In a walking toy the rear legs must keep step with the front ones. One gear joins them, in full view behind a window. Its centre is the datum; distances outward are from the toy's middle plane.
- Leg pinions: 8 teeth, module 0.8, 20°, shift 0.5, tip radius 4.3, root 2.4, at 15.3 mm ahead and behind, 2.1 below. Teeth from 6.6 to 10.4.
- A third pinion of the same form, 10 behind and 11.8 above, has teeth up to 10.2.
- It turns on a fixed 2 mm steel shaft between faces at 1.8 and 10.6.
- An idler of tip radius 7.2 turns 19.2 ahead and 7 above.
- The floor can come within 12.8 mm below the centre.
- At most 3 mN m at a leg axle, which turns at about 83 rpm; the gear itself turns at about 23 rpm.
- A tooth tip may carry a stub of up to 0.3 mm, which must not jam the mesh.
- 50,000 a year.

The gear has to span 15.4 mm to each leg pinion without touching floor or idler. With module 0.8, 29 teeth and a shift of 0.4 do it. The tip radius is 12.7 mm, which leaves 0.5 mm to the idler and very little to the floor; the legs must be timed so that they don't sink together. At the pinions' roots 0.3 mm stays free, enough for the stub.

Acetal runs dry on the steel shaft. The teeth are 2.2 mm wide, from 7.9 to 10.1, inside all three pinions.

Behind a window a plain disc would be dull and heavy, so three curved spokes carry the rim. Each is 2.6 mm wide and 1.1 mm thick, with a 1 mm rib of full depth along it for stiffness.

The hub fills the space between the two faces, 8.4 mm long with 0.2 mm free at either end. With 0.1 mm of play in the bore, which guides over 7.8 mm between its lead-ins, the rim can tilt by only 0.16 mm.

CAD program (CadQuery, mm):

```python
"""Spoked gear."""

from math import acos, cos, degrees, pi, radians, sin, tan
import cadquery as cq

RIB = 1.0
FINE_PLAY = 0.1
LEAD_IN = 0.3
SHAFT_D = 2
BOSS_D = 4.2
PRESSURE_ANGLE, BACKLASH = 20, 0.04
SPOKED = (0.8, 29, 0.4, 12.7, 10.8)
HUB_D, WEB = 4.6, 1.1
GEAR_FACE = (7.9, 10.1)
GEAR_HUB_END = 10.4
SPOKED_HUB_START, SPOKED_RIM, SPOKED_WEB, GEAR_SPOKE_WIDTH = 2, 9.4, 8.8, 2.6
SPOKE_CURVE = [(-0.9, 1.2), (0.4, 3.5), (3.2, 3.9), (8.2, 5.6)]
SPOKES = 3


def polar(radius, angle):
    return radius * cos(radians(angle)), radius * sin(radians(angle))


def turned(steps):
    """A round feature from its (diameter, level) steps."""
    points = [(0, steps[0][1]), *[(d / 2, level) for d, level in steps], (0, steps[-1][1])]
    return cq.Workplane("XZ").polyline(points).close().revolve(360, (0, 0), (0, 1))


def bore(d, start, end):
    """A through hole with a lead-in at each end."""
    return turned([(d + LEAD_IN, start), (d, start + LEAD_IN), (d, end - LEAD_IN), (d + LEAD_IN, end)])


def tooth_angle(gear, radius):
    """Half the angle that an involute tooth fills at this radius."""
    module, teeth, shift, *_ = gear
    pitch, alpha = module * teeth / 2, radians(PRESSURE_ANGLE)
    beta = acos(min(pitch * cos(alpha) / radius, 1))
    return (module * (pi / 2 + 2 * shift * tan(alpha)) - BACKLASH) / (2 * pitch) + tan(alpha) - alpha - tan(beta) + beta


def toothed(gear, level):
    """The outline of a spur gear, with a tooth on +X."""
    module, teeth, _, tip, root = gear
    foot = max(module * teeth / 2 * cos(radians(PRESSURE_ANGLE)), root)
    flank = [(r, degrees(tooth_angle(gear, r))) for r in (root, foot, (foot + tip) / 2, tip)]
    outline = cq.Workplane("XY", origin=(0, 0, level))
    for k in range(teeth):
        rise, fall = ([polar(r, 360 * k / teeth + way * a) for r, a in flank] for way in (-1, 1))
        outline = outline.lineTo(*rise[0]) if k else outline.moveTo(*rise[0])
        if foot > root:
            outline = outline.lineTo(*rise[1])
        outline = outline.threePointArc(rise[2], rise[3]).lineTo(*fall[3]).threePointArc(fall[2], fall[1])
        if foot > root:
            outline = outline.lineTo(*fall[0])
    return outline.close()


def spur(gear, start, end):
    return toothed(gear, start).extrude(end - start)


middle = sum(GEAR_FACE) / 2
part = spur(SPOKED, *GEAR_FACE).cut(
    turned([(2 * SPOKED_RIM, GEAR_FACE[0]), (2 * SPOKED_RIM, middle - WEB / 2), (2 * SPOKED_WEB, middle - WEB / 2),
            (2 * SPOKED_WEB, middle + WEB / 2), (2 * SPOKED_RIM, middle + WEB / 2), (2 * SPOKED_RIM, GEAR_FACE[1])])
)
for width, thickness in ((GEAR_SPOKE_WIDTH, WEB), (RIB, GEAR_FACE[1] - GEAR_FACE[0])):
    plane = cq.Workplane("XY", origin=(0, 0, middle))
    limit = plane.circle(SPOKED_RIM + 0.5).extrude(thickness / 2, both=True)
    spoke = (
        cq.Workplane("XY", origin=(0, 0, middle))
        .moveTo(*SPOKE_CURVE[0])
        .threePointArc(*SPOKE_CURVE[1:3])
        .tangentArcPoint(SPOKE_CURVE[3], relative=False)
        .offset2D(width / 2)
        .extrude(thickness / 2, both=True)
        .intersect(limit)
    )
    for n in range(SPOKES):
        part = part.union(spoke.rotate((0, 0, 0), (0, 0, 1), 360 * n / SPOKES))
part = part.union(turned([(BOSS_D, SPOKED_HUB_START), (HUB_D, GEAR_FACE[0]), (HUB_D, GEAR_HUB_END)]))
part = part.cut(bore(SHAFT_D + FINE_PLAY, SPOKED_HUB_START, GEAR_HUB_END))

result = part
```
